The signal plug of a servo motor needs a sealed, insulating socket on the motor's cover. Origin: centre of the cover's pad, z up, y to the rear.

The pad's face is 20 (x) by 15.6 (y), with a 10 mm hole in its centre and M2 threads at (-6.7, 5.1) and (6.7, -5.1). The fixing screws are M2 x 5, heads 4 across. An O-ring, 11 bore and 1 thick, seals the joint.

The plug needs a T-shaped opening 5.4 deep: a bar 14.8 wide from y -1.7 to 1.5, and a stem from x -3.2 to 3.5 up to y 5.4. It accepts 0.1 a side of draft. Its M2 screws go into brass inserts, 3 across and 4 long, at (6, 4) and (-6, -4).

Seven contacts of 0.8 x 0.5 stand at x -3, -1, 1, 3 (y 0.4) and -2, 0, 2 (y 2.4), and one of 1.8 x 0.5 at (2.4, -1.2). They are pressed in from above, and their tails get sealed with resin. IP65; 60,000 a year.

Eight contacts in one insulating body, with a keyed mouth, call for injection moulding. Glass-filled PBT stays stiff under the screws, and the V0 grade resists flame. The tool parts at the underside, and walls have 1° of draft.

The base covers the pad and is 2.2 mm thick, which leaves 2.8 mm of each M2 x 5 screw in the cover. The O-ring lies in a groove 0.8 mm deep underneath, and the screw holes pass 0.57 mm outside it. A short pilot, 9.76 mm across, centres the socket. Its inside is an 8 mm well that holds the sealing resin round all eight tails.

The shroud follows the T, with bosses at the inserts and steps that clear the fixing screws' heads. The T allows the plug only one way round. The insert holes end 2.6 mm above the pad, so they don't open a leak. They are 2.66 mm across at the inserts' feet and 2.74 mm at the top, so the knurls of the 3 mm inserts melt 0.13 to 0.17 mm into the plastic all round. Holes of 2.94 to 3.02 mm would leave them 0.03 mm at most, and the plug's screws could pull the inserts out. The contact slots are 0.08 mm narrower than the contacts and grip them until the resin has set.

The part in FreeCAD (millimetres):

```python
"""Encoder socket."""

import math
import FreeCAD as App
import Part
from FreeCAD import Vector

CORD, GROOVE_W, GROOVE_DEEP = 1, 1.5, 0.8
SOCKET_RING_D = 11
CONTACT_T = 0.5
WINDOW_D = 10
BASE_SIZE, BASE_R, BASE_T, BASE_EDGE_R = (20.4, 16), 3, 2.2, 0.6  # across the motor, along it
SHROUD_SIZE, SHROUD_H, SHROUD_WALL, SHROUD_STEP = (17, 13), 5.4, 1.1, (4.3, 2.8)
PORT_SCREW_XY, INSERT_XY, INSERT_D, INSERT_L, INSERT_BOSS_R = (-6.7, 5.1), (6, 4), 3, 4, 2.5
SIGNAL_PINS = [(-3, 0.4), (-1, 0.4), (1, 0.4), (3, 0.4), (-2, 2.4), (0, 2.4), (2, 2.4)]
PIN_W = 0.8
SHIELD_XY = (2.4, -1.2)
SHIELD_W = 1.8
PIN_GRIP = 0.08
SOCKET_WELL_R = 4
SOCKET_PILOT_L = 1


def lean(height, degrees):
    """How far a drafted wall moves over its height."""
    return height * math.tan(math.radians(degrees))


def outline(points, z):
    """A closed wire at height z through square corners (x, y, radius), all rounded."""
    corners = [Vector(x, y, z) for x, y, _ in points]
    arcs = []
    for i, corner in enumerate(corners):
        radius = points[i][2]
        back = (corners[i - 1] - corner).normalize() * radius
        ahead = (corners[(i + 1) % len(corners)] - corner).normalize() * radius
        middle = corner + (back + ahead) * (1 - math.sqrt(0.5))
        arcs.append((corner + back, middle, corner + ahead))
    edges = []
    for i, arc in enumerate(arcs):
        edges.append(Part.Arc(*arc).toShape())
        edges.append(Part.LineSegment(arc[2], arcs[(i + 1) % len(arcs)][0]).toShape())
    return Part.Wire(edges)


def face_groove(ring_d, z):
    """The groove for a face O-ring, from z upward."""
    inner = (ring_d + CORD - GROOVE_W) / 2
    base = Vector(0, 0, z)
    return Part.makeCylinder(inner + GROOVE_W, GROOVE_DEEP, base).cut(Part.makeCylinder(inner, GROOVE_DEEP, base))


def both_ways(x, y):
    return [(x, y), (-x, -y)]


def base_outline(z, inset):
    x, y = (size / 2 - inset for size in BASE_SIZE)
    r = BASE_R - inset
    return outline([(x, y, r), (-x, y, r), (-x, -y, r), (x, -y, r)], z)


def shroud_outline(z, inset):
    """The shroud, with a boss at each insert and steps for the fixing screws' heads."""
    (x, y), (step_x, step_y) = (size / 2 - inset for size in SHROUD_SIZE), (step - inset for step in SHROUD_STEP)
    boss, edge, boss_x = INSERT_BOSS_R - inset, 0.6 - inset, INSERT_BOSS_R - INSERT_XY[0] - inset
    return outline([(x, y, boss), (-step_x, y, edge), (-step_x, step_y, 2 + inset), (-x, step_y, edge), (-x, -y, boss), (boss_x, -y, boss - 0.3),
                    (boss_x, -step_y, 0.8 + inset), (x, -step_y, edge)], z)


def mouth_outline(z, inset):
    """The plug's room, which passes the boss of the insert at (6, 4) and so keys the plug."""
    (x, y), (step_x, step_y) = (size / 2 - SHROUD_WALL - inset for size in SHROUD_SIZE), (step - SHROUD_WALL - inset for step in SHROUD_STEP)
    (boss_x, boss_y), inside = (at - INSERT_BOSS_R - inset for at in INSERT_XY), 0.45 - inset
    return outline([(x, boss_y, inside), (boss_x, boss_y, 2 + inset), (boss_x, y, inside), (-step_x, y, inside), (-step_x, step_y, 2.6 + inset), (-x, step_y, inside),
                    (-x, -step_y, inside), (x, -step_y, inside)], z)


def slot(x, y, width):
    """Room for a flat contact through the base."""
    return Part.makeBox(width, CONTACT_T, BASE_T, Vector(x - width / 2, y - CONTACT_T / 2, 0))


PORT_SCREWS = both_ways(*PORT_SCREW_XY)
INSERTS = both_ways(*INSERT_XY)

top, draft = BASE_T + SHROUD_H, lean(SHROUD_H, 1)

socket = Part.makeLoft([base_outline(0, 0), base_outline(BASE_T, lean(BASE_T, 1))], True, True)
socket = socket.makeFillet(BASE_EDGE_R, [e for e in socket.Edges if e.CenterOfMass.z > BASE_T - 0.001])

shroud = Part.makeLoft([shroud_outline(BASE_T, 0), shroud_outline(top, draft)], True, True)
mouth = Part.makeLoft([mouth_outline(BASE_T, draft), mouth_outline(top, 0)], True, True)
socket = socket.fuse(shroud).removeSplitter().cut(mouth)

inserts = [Part.makeCone(INSERT_D / 2 - 0.18, INSERT_D / 2 - 0.13, INSERT_L + 1, Vector(x, y, top - INSERT_L - 1))
           for x, y in INSERTS]  # narrower than the inserts, whose knurls melt in

pilot_base = Vector(0, 0, -SOCKET_PILOT_L)
pilot = Part.makeCone(WINDOW_D / 2 - 0.16, WINDOW_D / 2 - 0.12, SOCKET_PILOT_L, pilot_base)
pilot = pilot.cut(Part.makeCone(SOCKET_WELL_R + 0.03, SOCKET_WELL_R, SOCKET_PILOT_L, pilot_base))
socket = socket.fuse(pilot).removeSplitter()

groove = face_groove(SOCKET_RING_D, 0)
screws = [Part.makeCylinder(2.2 / 2, BASE_T, Vector(x, y, 0)) for x, y in PORT_SCREWS]
pins = [slot(x, y, PIN_W - PIN_GRIP) for x, y in SIGNAL_PINS]
shield = slot(*SHIELD_XY, SHIELD_W - PIN_GRIP)
for tool in inserts + [groove] + screws + pins + [shield]:
    socket = socket.cut(tool)

result = socket.removeSplitter()
Part.show(result)
```
